The outer half of an exoskeleton's knee drive housing needs a cover that keeps fingers, clothes and disinfectant off belt and circuit boards; 120 a year, the same for both legs. With the knee axis and the seam to the inner lid as datums, it goes round a barrel of 57 radius and screws to a face 36 above the seam, with M3 threads at 36 by 36 on all four sides of the axis, while the lid's four 2.9 tapping screws come at 70 and 166 up the thigh, 58.7 off the middle. The thigh's rails slide in from above, 110 across their outer faces, under a shield whose crest reaches 57 above the seam and whose screw heads, 50 off the middle, reach 47.2, clamp plates 18 wide lie on both rails from 172.5 to 197.5 up, centred 19 above the seam, and the drive's circuit board with its screws reaches 53.3 above the seam.

At 120 a year a mould would not pay, and the posts and openings face several ways, so I print it in PA12 powder and paint it.

The wall is 2.5 thick. The shell is 124 wide, ends in a half circle of 62 round the joint, and rises in a shallow crown to 62 above the seam, which leaves 2.5 over the middle of the shield's crest and 1.6 over the crest's edges.

It runs 200 up the thigh, past the clamp plates. Its end wall has an opening that follows rails and shield with about 0.5 of play; beside the crest it stands 2.2 over the shield, to let the screw heads through. Notches in front and rear walls, open toward the end, let the clamp plates through. Nothing seals these gaps, and the end opening faces up when the wearer stands: disinfectant that is sprayed on or runs down the thigh gets in to the boards. A lip round the opening would not stop it, as the slots in the rails, along which the clamps are set, lead in past it. So the leg is wiped with a cloth damp with disinfectant, wrung out until nothing drips, and never sprayed. I have this put in the cleaning instructions, and "Wipe only, do not spray" painted on the crown beside the end opening, where the cleaner sees it. Against a spray the cover still doesn't protect the boards.

Four posts reach down from the crown to the drive. Their screw heads sit deep inside, on floors 2 thick, so short M3 screws serve and nothing stands out. Four blocks along the seam have 2.3 pilot holes, 9 deep, for the lid's screws.

CAD program (OpenSCAD, mm):

```openscad
// Knee cover. X runs up the thigh from the knee axis, Z outward; the seam to the lid lies at Z = 11.

$fn = 96;
eps = 0.01;

CLEAR_3 = 3.4;
PILOT = 2.3;
NUT_KEY = 10;
TEETH_W = 18;
LOCK_END = 7.5;
HOUSING_TOP = 47;
COVER_SCREWS = [for (x = [-36, 36], y = [-36, 36]) [x, y]];

RAIL_Z = 30;
RAIL_W = 50;
RAIL_OUT = 55;
THIGH_LEVER_X = 190;  // from the knee; both rails are locked, so that they carry the peak torque as chords, with 1.1 kN
PLATE_T = 2;
PLATE_SCREW_Y = 50;
// the corners of the bent strip's middle line as [x, y, inner radius], and its thickness
SHIELD = [[-RAIL_OUT, 0.75], [-41, 0.75, 2], [-18, 12.2, 2], [18, 12.2, 2], [41, 0.75, 2], [RAIL_OUT, 0.75]];  // passes 2.2 over the screws of the knee's encoder board
SHIELD_T = 1.5;
COVER_HALF = 62;
COVER_EDGE = 61;
COVER_CROWN = 73;
COVER_WALL = 2.5;
COVER_SEAM = 11;
KNEE_COVER_L = 200;
LID_SCREW_Y = 58.7;
END_GAP = 0.5;

function about_y(corners) =
    concat(corners, [for (k = [len(corners) - 1 : -1 : 0]) [-corners[k][0], corners[k][1]]]);

function lid_screws(length) = [for (x = [70, length - 34], side = [1, -1]) [x, side * LID_SCREW_Y]];

module bore(d, z0, z1, points) {
    for (p = points)
        translate([p[0], p[1], z0])
            cylinder(d = d, h = z1 - z0);
}

module oblong(x0, x1, y0, y1, radius) {
    translate([x0 + radius, y0 + radius])
        offset(r = radius)
            square([x1 - x0 - 2 * radius, y1 - y0 - 2 * radius]);
}

// Half of the crowned section, from the middle to the side
module half_section(inset, seam) {
    rise = COVER_CROWN - COVER_EDGE;
    radius = (pow(COVER_HALF, 2) + pow(rise, 2)) / (2 * rise) - inset;
    half = COVER_HALF - inset;
    edge = 6 - inset;
    centre = [0, COVER_CROWN - inset - radius];
    lean = asin((half - edge) / (radius - edge));
    corner = centre + (radius - edge) * [sin(lean), cos(lean)];
    steps = 24;
    shoulder = [for (k = [0 : steps]) let (a = 90 + (lean - 90) * k / steps) corner + edge * [sin(a), cos(a)]];
    crown = [for (k = [1 : steps]) let (a = lean * (1 - k / steps)) centre + radius * [sin(a), cos(a)]];
    polygon(concat([[0, seam], [half, seam]], shoulder, crown));
}

// The outer cover's body: a crowned section that runs along the thigh and swings round the joint.
module crowned(inset, length, seam = COVER_SEAM) {
    rotate_extrude($fn = 192)
        half_section(inset, seam);
    rotate([90, 0, 90])
        linear_extrude(length) {
            half_section(inset, seam);
            mirror([1, 0]) half_section(inset, seam);
        }
}

// The opening in the end walls of cover and lid, round rails, shield, plate and screw heads
module telescope_section() {
    side = RAIL_OUT + END_GAP;
    heads = PLATE_SCREW_Y - 3.5;
    low = RAIL_Z - RAIL_W / 2 - PLATE_T - END_GAP;
    high = RAIL_Z + RAIL_W / 2 + SHIELD_T + END_GAP;
    crown = SHIELD[3][0];
    rise = SHIELD[3][1];
    foot = SHIELD[4][0];
    level = SHIELD[4][1];
    polygon(about_y([
        [heads, low], [heads, low - 1.7], [side, low - 1.7], [side, high + 1.7],
        [foot - 3.5, high + 1.7], [crown + 2 * END_GAP, high + rise - level]
    ]));
}

// The hollow of the cover, which leaves the bosses for the cover's and the lid's screws
module cavity(length) {
    difference() {
        crowned(COVER_WALL, length - COVER_WALL, COVER_SEAM - eps);
        bore(10, HOUSING_TOP, COVER_CROWN, COVER_SCREWS);
        for (p = lid_screws(length))
            mirror([0, p[1] < 0 ? 1 : 0, 0])
                translate([p[0] - 5, RAIL_OUT + 0.5, COVER_SEAM - 2 * eps])
                    cube([10, COVER_HALF - 1 - RAIL_OUT - 0.5, 14 + 2 * eps]);
    }
}

module drive_cover(length) {
    difference() {
        crowned(0, length);
        cavity(length);
        translate([length - 2 * COVER_WALL, 0, 0])  // not sealed: the leg is wiped, never sprayed
            rotate([90, 0, 90])
                linear_extrude(2 * COVER_WALL + eps)
                    telescope_section();
        bore(CLEAR_3, HOUSING_TOP - eps, COVER_CROWN, COVER_SCREWS);
        bore(6.4, HOUSING_TOP + 2, COVER_CROWN + eps, COVER_SCREWS);
        bore(PILOT, COVER_SEAM - eps, COVER_SEAM + 9, lid_screws(length));
    }
}

module notch() {
    oblong(THIGH_LEVER_X - NUT_KEY - LOCK_END - END_GAP, KNEE_COVER_L + 9,
           RAIL_Z - TEETH_W / 2 - END_GAP, RAIL_Z + TEETH_W / 2 + END_GAP, 4);
}

difference() {
    drive_cover(KNEE_COVER_L);
    for (side = [0, 1])
        mirror([0, side, 0])
            translate([0, COVER_HALF + 1, 0])
                rotate([90, 0, 0])
                    linear_extrude(COVER_HALF + 1 - RAIL_OUT)
                        notch();  // for the lock plates
}
```
